Some kitchens have hoses with a male 7/8-20 UNEF end, 22.2 mm across. A spray valve with a male 1/2-14 NPSM inlet must fit them.

Valve inlet: 20.9 mm over the crests, 12.5 mm from shoulder to end face, threaded over the last 9.5 mm. An O-ring, 14 to 17 mm across, stands 0.3 mm out of the end face and needs a flat to press on.

Hose end: flat, free to enter at least 12 mm. It seals on a loose plastic washer, 16.8 mm outside, 11 mm bore, 2 mm thick, which must lie central.

Supply pressure is 8.6 bar at up to 82 °C. Fitted on site with a spanner; 20,000 a year.

Both neighbours are male, so this is a sleeve with a socket at each end and a web between. It is turned from C360 brass bar and chromed, 31.5 mm long.

Each socket is threaded for 9 mm and relieved to 12 mm, so a male end can screw right down to its seal. The valve's end face reaches the web 0.5 mm before its shoulder would touch, and the flat web, bored 13 mm, squeezes the O-ring.

The 22.2 mm socket would let a 16.8 mm washer slide sideways. A seat 17.2 mm across and 1.2 mm deep in the web centres it, with a chamfered mouth to guide it in, and leaves 0.8 mm standing out for the hose to press.

The outside tapers from 26.5 mm to 24 mm toward the smaller thread. Two flats, 25 mm apart, take the spanner. The wall beside them thins to 1.2 mm; even if 8.6 bar leaked past the washer, the stress there would be about 8 MPa.

CAD program (CadQuery, mm):

```python
"""Tapered adapter."""

import cadquery as cq

HOSE_THREAD = (20.9, 1.814, 19)  # 1/2-14 NPSM
UNEF_THREAD = (22.2, 1.27, 21)  # 7/8-20 UNEF, hoses of other makes
ADAPTER_D = 26.5
TAPERED_L = 31.5
TAPER_D = 24
BAND_H = 9.5
BAND_AF = 25
ADAPTER_THREAD_L, ADAPTER_SOCKET, ADAPTER_BORE, UNDERCUT = 9, 12, 13, 0.4
GASKET_SEAT_D, GASKET_SEAT_DEPTH = 17.2, 1.2


def tip_of(d, z, chamfer):
    """Two corners (diameter, z): the chamfer on an end that looks to +z."""
    return [(d - 2 * chamfer, z), (d, z - chamfer)]


def foot_of(d, z, chamfer):
    """The same on an end that looks to -z."""
    return [(d, z + chamfer), (d - 2 * chamfer, z)]


TAPERED = [*tip_of(TAPER_D, TAPERED_L, 0.5), (ADAPTER_D, BAND_H), *foot_of(ADAPTER_D, 0, 0.6)]
GASKET_SEAT = [(GASKET_SEAT_D + 1.2, ADAPTER_SOCKET), (GASKET_SEAT_D, ADAPTER_SOCKET + 0.6), (GASKET_SEAT_D, ADAPTER_SOCKET + GASKET_SEAT_DEPTH)]


def spun(corners, bore=0):
    """An outline of (diameter, z) turned about Z."""
    closed = [(bore, corners[0][1]), *corners, (bore, corners[-1][1])]
    return (
        cq.Workplane("XZ")
        .polyline([(d / 2, z) for d, z in closed])
        .close()
        .revolve(360, (0, 0, 0), (0, 1, 0))
    )


def socket(d):
    """The room for a thread that goes down from z = 0, with its relief."""
    return spun([(d, 0), (d, -ADAPTER_THREAD_L), (d + UNDERCUT, -ADAPTER_THREAD_L), (d + UNDERCUT, -ADAPTER_SOCKET)])


def adapter(outline, lower, upper, flats_z, flats_h):
    """A sleeve threaded from both ends. Each thread ends in a relief, so that a male end screws down to the web and squeezes its seal."""
    flats = (  # spanner flats
        cq.Workplane("XY")
        .workplane(offset=flats_z)
        .rarray(1, BAND_AF + 10, 1, 2)
        .rect(ADAPTER_D, 10)
        .extrude(flats_h)
    )
    return (
        spun(outline, ADAPTER_BORE)
        .cut(socket(lower[0]).rotate((0, 0, 0), (1, 0, 0), 180))
        .cut(socket(upper[0]).translate((0, 0, outline[0][1])))
        .cut(flats)
    )


sleeve = adapter(TAPERED, UNEF_THREAD, HOSE_THREAD, 0, BAND_H)
sleeve = sleeve.cut(spun(GASKET_SEAT))  # centres the washer in the wide socket

result = sleeve
```
